Behind the pressure regulator of a silane or ammonia panel, gas goes to an outlet valve, and a pressure sensor, a vent line and a relief valve join the same line. One body should do all this.

Sizes are from the point where the lines cross.
- Weld ends for 6.35 x 1 tube: inlet 22 below, vent 22 left, relief 22 right, sensor 14 in front, outlet 87 above.
- Sensor: 22 diameter, pointing forward.
- Outlet valve: actuator 52 diameter, male thread M18 x 1, hexagon from 20 in front. It clamps foils of 16.8 diameter, gas side at 8, over a PEEK seat 7 x 3 bore starting at 5, which must be held for good.
- Spacers behind end at -12. Through them, two M4 screws reach 5 into the body: one 10 left and 10 below, one 10 right and 75 above.
- Up to 1.35 MPa if the regulator fails.
- Dead ends short, for purging; corrosion-resistant and clean.
- Indoors. 400 a year, two per cabinet.

Separate tees would add welds and dead corners, so one milled block holds the cross and the valve. 316L suits both gases and welds to the tubes; electropolishing smooths the passages.

The valve sits 65 above the cross. That leaves 22 up to the outlet's end: 16 of block and 6 of weld stub. It also keeps the 52 mm actuator 28 mm clear of the sensor. A single 4.3 mm passage runs from the inlet to under the seat. At 86.5 long it is 20 times its diameter, so it is gun drilled. Vent, relief and sensor ports open straight into it.

Round the valve the block is 19 high in front, for the thread and the foils. Over the cross it is cut down to 8, so the sensor's stub ends at 14 instead of 25 and its dead end is 11 mm shorter.

The seat's pocket is closed by folding its rim 0.3 inward, which adds no loose part. Pressure is no issue: a stub's 1.03 mm wall carries 1.35 x 4.3/2.05 = 3 MPa.

The model, in FreeCAD:

```python
"""Low-pressure block. Outlet valve above a cross for the transducer, the vent line and the relief valve.

From the point where the lines cross, x runs right, y up and z to the front.
"""

import math
import FreeCAD as App
import Part
from FreeCAD import Vector

PITCH = {3: 0.5, 4: 0.7, 5: 0.8, 6: 1, 8: 1.25, 12: 1.75}
TUBE_D = 6.35
STUB = 6
BLOCK, BLOCK_BACK, BLOCK_TOP, BLOCK_STEP, BLOCK_SCREW, BLOCK_THREAD, PASSAGE = 32, 12, 19, 8, 10, 6.5, 4.3
PORT = BLOCK / 2 + STUB
VALVE_PITCH = 65
VALVE_PORT, SIDE_PORT, SIDE_PORT_R = 3, 2.5, 5.5
SIDE_PASSAGE, TEE_PASSAGE = SIDE_PORT_R - SIDE_PORT / 2 - 0.1, 0.5  # how far short of the axis their drills end
SEAT_D = 7
SEAT_Z = 5
STAKE_LIP, STAKE_GROOVE = (0.3, 0.6), (7.7, 0.5, 0.32)  # a ring punch closes the pocket over the seat, and coins the seat to its height from the ledge
CHAMBER_D, CHAMBER_Z, LEDGE_D, LEDGE_Z = 15, 7.5, 17, 8
CAVITY_THREAD = 18
CAVITY_THREAD_Z = 10
MIDDLE = ((0, 0),)


def pad(size, z0, z1, at=(0, 0)):
    return Part.makeBox(size[0], size[1], z1 - z0, Vector(at[0] - size[0] / 2, at[1] - size[1] / 2, z0))


def boss(d, z0, z1, at=(0, 0)):
    return Part.makeCylinder(d / 2, abs(z1 - z0), Vector(at[0], at[1], min(z0, z1)))


def drill(body, d, z0, z1, at=MIDDLE):
    for point in at:
        body = body.cut(boss(d, z0, z1, point))
    return body


def tap(body, d, face, depth, at=MIDDLE):
    """A blind thread; its core hole runs three pitches further. A negative depth goes toward -z."""
    body = drill(body, d, face, face + depth, at)
    return drill(body, d - PITCH[d], face, face + depth + math.copysign(3 * PITCH[d], depth), at)


def revolved(points, at=(0, 0)):
    """A closed outline of (radius, z) turned about an axis along z."""
    corners = [Vector(at[0] + r, at[1], z) for r, z in points]
    outline = Part.Face(Part.makePolygon(corners + corners[:1]))
    return outline.revolve(Vector(at[0], at[1], 0), Vector(0, 0, 1), 360)


def weld_port(body, at, angle, start, reach=PORT):
    """A weld end 6.35 on a block's side, with its passage drilled in as far as start."""
    turn = App.Rotation(Vector(0, 0, 1), angle) * App.Rotation(Vector(0, 1, 0), 90)
    on = App.Placement(Vector(at[0], at[1], 0), turn).toMatrix()
    body = body.fuse(boss(TUBE_D, reach - STUB, reach).transformed(on))
    return body.cut(boss(PASSAGE, start, reach).transformed(on))


def front_port(body):
    body = body.fuse(boss(TUBE_D, BLOCK_STEP, BLOCK_STEP + STUB))
    return drill(body, PASSAGE, 0, BLOCK_STEP + STUB)


def valve_cavity(body, at, staked):
    """Thread, diaphragm ledge, chamber and seat pocket, as milled or as staked; the side port leads to a weld end on top."""
    for d, floor in ((CAVITY_THREAD, CAVITY_THREAD_Z), (LEDGE_D, LEDGE_Z), (CHAMBER_D, CHAMBER_Z), (VALVE_PORT, 0)):
        body = drill(body, d, floor, BLOCK_TOP, [at])
    (lip, high), (ring, wide, deep), r = STAKE_LIP, STAKE_GROOVE, SEAT_D / 2
    if staked:
        body = body.cut(revolved([(0, SEAT_Z), (r, SEAT_Z), (r, CHAMBER_Z - high), (r - lip, CHAMBER_Z), (0, CHAMBER_Z)], at))
        body = body.cut(revolved([((ring - wide) / 2, CHAMBER_Z), (ring / 2, CHAMBER_Z - deep), ((ring + wide) / 2, CHAMBER_Z)], at))
    else:
        body = drill(body, SEAT_D, SEAT_Z, CHAMBER_Z, [at])
    body = drill(body, SIDE_PORT, 0, CHAMBER_Z, [(at[0], at[1] + SIDE_PORT_R)])
    return weld_port(body, at, 90, SIDE_PASSAGE)


def block_screws(second=(0, 0)):
    return [(-BLOCK_SCREW, -BLOCK_SCREW), (second[0] + BLOCK_SCREW, second[1] + BLOCK_SCREW)]


staked = True

outlet = (0, VALVE_PITCH)
block = pad((BLOCK, BLOCK + VALVE_PITCH), -BLOCK_BACK, BLOCK_STEP, (0, VALVE_PITCH / 2))
block = block.fuse(pad((BLOCK, BLOCK), BLOCK_STEP, BLOCK_TOP, outlet)).removeSplitter()
block = weld_port(block, (0, 0), 270, TEE_PASSAGE - VALVE_PITCH)
for angle in (0, 180):
    block = weld_port(block, (0, 0), angle, TEE_PASSAGE)
block = front_port(block)
block = valve_cavity(block, outlet, staked)
block = tap(block, 4, -BLOCK_BACK, BLOCK_THREAD, block_screws(outlet))

result = block.removeSplitter()
Part.show(result)
```
